This panel closes the front of the sheet hood over a positioner's drive, on the side where the work turns and spatter flies.

- Datum: heights from the floor, widths from the drive's axis, which lies at 860 mm.
- It joins a hood skin of 2 mm sheet, whose inside runs up at ±200.3 mm to height 1,135, then slopes to ±120 mm at 1,213. The panel starts at 795 mm.
- The finished hood is lowered over a reducer that is already in place, with a flange of 159 mm diameter.
- A flange of 240 mm diameter turns in front of the panel. Its zero position must be readable against the panel.
- Three M4 clinch nuts sit at (-180, 1,107), (0, 1,192) and (180, 1,107).
- No load but handling. 120 a year.

The hood comes down from above over the reducer, so a round hole won't do. The opening is a slot 175 mm wide, round at the top and open at the bottom edge. It leaves 8 mm round the 159 mm flange.

The panel is DC01 sheet, 2 mm thick like the skin, so that the two weld evenly. It is cut by laser and bent on a brake, which suits 120 a year without tooling. Five rims, 20 mm deep, follow the sides, bevels and top. They butt against the skin's edge, so the seam lies back from the corner, and they stiffen a sheet that the slot cuts deeply. At the four corners between them, the rims reach 0.7 mm past their bends, so that their inner edges all but meet. Rims that ended with their bends would leave a wedge about 1.5 mm wide inside and 3 mm outside open to spatter at each corner. What stays is a groove about 0.3 mm wide inside and 1.8 mm outside and, at its foot between the bends, a hole up to 3 mm wide. Both are welded shut along with the seam, before the hood is coated.

A 2.5 mm dot at height 983, just 3 mm outside the turning flange's rim, is the fixed half of the zero mark. The clinch nuts get 5.4 mm holes. The panel is powder-coated together with the welded hood.

CAD program (CadQuery, mm):

```python
"""Hood front, drawn flat: x is the width from the drive's axis, and y the height above the floor. Its outer face lies on z = 0, and the rims point along +z, into the hood."""

import math

import cadquery as cq

AXIS_Z = 860  # positioner axis
SHEET, SHEET_R = 2, 2  # red covers and their bend radius
HEAD_W = 400
HEAD_TOP = 795
HOOD_TOP, HOOD_BEVEL, HOOD_RIM = 1215, 80, 20
RIM_WING = 0.7  # how far a rim reaches past its bend at a corner, to all but meet the next one
HOOD_FRONT_SCREWS = [(-180, 1107), (0, 1192), (180, 1107)]
CLINCH_HOLE = 5.4
FLANGE_D = 240
MARK = 2.5  # a pair of drilled dots meets at the zero of each axis
BIG_CYCLO = (159, 130, 146, 110, 80, 12, 38)
Z = cq.Vector(0, 0, 1)


def flange(a, b, t, r, points):
    """Bends a flange up from the edge a-b of a sheet that lies left of it. points: its outline (along, up) beyond the bend."""
    along, length = (b - a).normalized(), (b - a).Length
    out = along.cross(Z)
    s = math.sqrt(0.5)
    bend = (
        cq.Workplane(cq.Plane(a + Z * (t + r), out, along * -1))
        .moveTo(0, -r - t)
        .threePointArc(((r + t) * s, -(r + t) * s), (r + t, 0))
        .lineTo(r, 0)
        .threePointArc((r * s, -r * s), (0, -r))
        .close()
        .extrude(-length)
    )
    rim = (
        cq.Workplane(cq.Plane(a + out * r + Z * (t + r), along, out))
        .polyline([(0, 0), (length, 0), *points])
        .close()
        .extrude(t)
    )
    return bend.union(rim)


HOOD_LINE = [(HEAD_W / 2 + 0.3, HEAD_TOP), (HEAD_W / 2 + 0.3, HOOD_TOP - HOOD_BEVEL), (HEAD_W / 2 - HOOD_BEVEL, HOOD_TOP - SHEET),
             (-HEAD_W / 2 + HOOD_BEVEL, HOOD_TOP - SHEET), (-HEAD_W / 2 - 0.3, HOOD_TOP - HOOD_BEVEL), (-HEAD_W / 2 - 0.3, HEAD_TOP)]


def hood_end():
    """An end of the hood: a plate with five rims that butt on the hood. The corners between them are welded shut."""
    line = [cq.Vector(x, y, 0) for x, y in HOOD_LINE]
    lefts = [Z.cross((b - a).normalized()) for a, b in zip(line, line[1:])]
    corners = [p + (u + v) * (SHEET_R / (1 + u.dot(v))) for p, u, v in zip(line, lefts[:1] + lefts, lefts + lefts[-1:])]
    body = cq.Workplane("XY").polyline([(p.x, p.y) for p in corners]).close().extrude(SHEET)
    high, wings = HOOD_RIM - SHEET - SHEET_R, [0, *[RIM_WING] * 4, 0]  # none at the bottom edge
    for a, b, first, last in zip(corners, corners[1:], wings, wings[1:]):
        reach = (b - a).Length + last
        body = body.union(flange(a, b, SHEET, SHEET_R, [(reach, RIM_WING), (reach, high), (-first, high), (-first, RIM_WING)]))
    return body


slot_w = BIG_CYCLO[0] + 16

result = (
    hood_end()
    # drops over the reducer
    .pushPoints([(0, AXIS_Z - 50)])
    .slot2D(100 + slot_w, slot_w, 90)
    .cutBlind(SHEET)
    .pushPoints(HOOD_FRONT_SCREWS)
    .circle(CLINCH_HOLE / 2)
    .cutBlind(SHEET)
    .pushPoints([(0, AXIS_Z + FLANGE_D / 2 + 3)])
    .circle(MARK / 2)
    .cutBlind(SHEET)
)
```
